Eight upright UV-C lamps stand in a ring round the core of a robot's tower. Half of their light goes inward and has to be thrown back out into the room, at 254 nm. Measure from the tower's axis.

- Lamps: evenly spaced at 128 mm radius, the first dead ahead, each in a quartz tube of 28 mm. A round seat of 35 mm holds the tube at either lamp plate, and goes in after the mirror.
- Core: two eight-sided flanges, 210 mm across flats, one flat behind each lamp. Each flat has an M3 thread in its middle.
- Lamp plates close both ends, 992 mm apart. The threads lie 4 mm from them.
- The mirror goes on from the side, after the flanges have been welded to the core.
- It is wiped clean at lamp changes.
- 400 towers a year. If the mirror is split, count the pieces for each tower.

Aluminium reflects 254 nm well, while stainless steel swallows most of it. I use half-hard, nearly pure 1050 sheet, 1 mm thick, which takes a polish and folds without cracking.

The mirror has eight flats, as the flanges do, so each lamp has one flat squarely behind it. A closed octagon could neither come off the press brake nor go on from the side. I split it into two equal halves of four flats and three folds, 800 pieces a year. They meet at two corners, with 0.5 mm taken off each edge.

Outside it measures 212 mm across flats, which leaves 8 mm to the quartz tubes and 4.5 mm to their seats. The heads of the M3 screws, 1.65 mm high, fit behind the seats. The height of 991 mm leaves 0.5 mm at either lamp plate.

Each flat has a slot at top and bottom for an M3 screw, 5.4 mm wide and 3.8 mm high. The width takes up small errors that add up over the folds.

CAD program (OpenSCAD, mm):

```openscad
// Reflector. Half of the eight-sided mirror; each facet faces a lamp, and is screwed to both flanges behind that lamp's seats.

$fn = 96;

CLEAR_3 = 3.4;  // ISO 273, medium
COLLAR_Z = 635;
PLATE = 6;
POST_H = 95;
GASKET_T = 5;
BRIDGE_TOP = COLLAR_Z - GASKET_T - POST_H;
LAMPS = 8;
TOWER_Z = BRIDGE_TOP + POST_H;
CROWN_Z = 1628;
MIRROR_FLATS = 212;
MIRROR_T = 1;
MIRROR_GAP = 0.5;
FLANGE_T = 8;
MAST_H = CROWN_Z - TOWER_Z - PLATE;

STEP = 360 / LAMPS;
BEND_STEPS = $fn / LAMPS;

// Point at an angle from dead ahead toward the left.
function ring(radius, a) = radius * [sin(a), -cos(a)];

// One skin of the folded sheet; radius is that skin's bend radius.
function skin(radius) =
    let (
        bend_flat = MIRROR_FLATS / 2 - 2 * MIRROR_T,
        reach = (MIRROR_FLATS - MIRROR_T) / 2 * tan(STEP / 2) - MIRROR_GAP,
        first = STEP,
        last = LAMPS / 2 * STEP
    )
    concat(
        [ring(bend_flat + radius, first) - reach * [cos(first), sin(first)]],
        [for (k = [1 : LAMPS / 2 - 1], i = [0 : BEND_STEPS])
            ring(bend_flat / cos(STEP / 2), (k + 0.5) * STEP)
            + ring(radius, (k + i / BEND_STEPS) * STEP)],
        [ring(bend_flat + radius, last) + reach * [cos(last), sin(last)]]
    );

// The section of a sheet folded along a middle line, with an inside radius of one thickness.
module bent_strip() {
    outside = skin(2 * MIRROR_T);
    inside = skin(MIRROR_T);
    polygon(concat(outside, [for (i = [len(inside) - 1 : -1 : 0]) inside[i]]));
}

module slot(width, height) {
    hull()
        for (x = [-1, 1])
            translate([x * (width - height) / 2, 0])
                circle(d = height);
}

difference() {
    translate([0, 0, MIRROR_GAP])
        linear_extrude(height = MAST_H - 2 * MIRROR_GAP)
            bent_strip();

    for (k = [0 : LAMPS / 2 - 1], z = [FLANGE_T / 2, MAST_H - FLANGE_T / 2])
        rotate([0, 0, (k + 1) * STEP])
            translate([0, MIRROR_T - MIRROR_FLATS / 2, z])
                rotate([90, 0, 0])
                    linear_extrude(height = 4 * MIRROR_T, center = true)
                        slot(CLEAR_3 + 2, CLEAR_3 + 0.4);
}
```
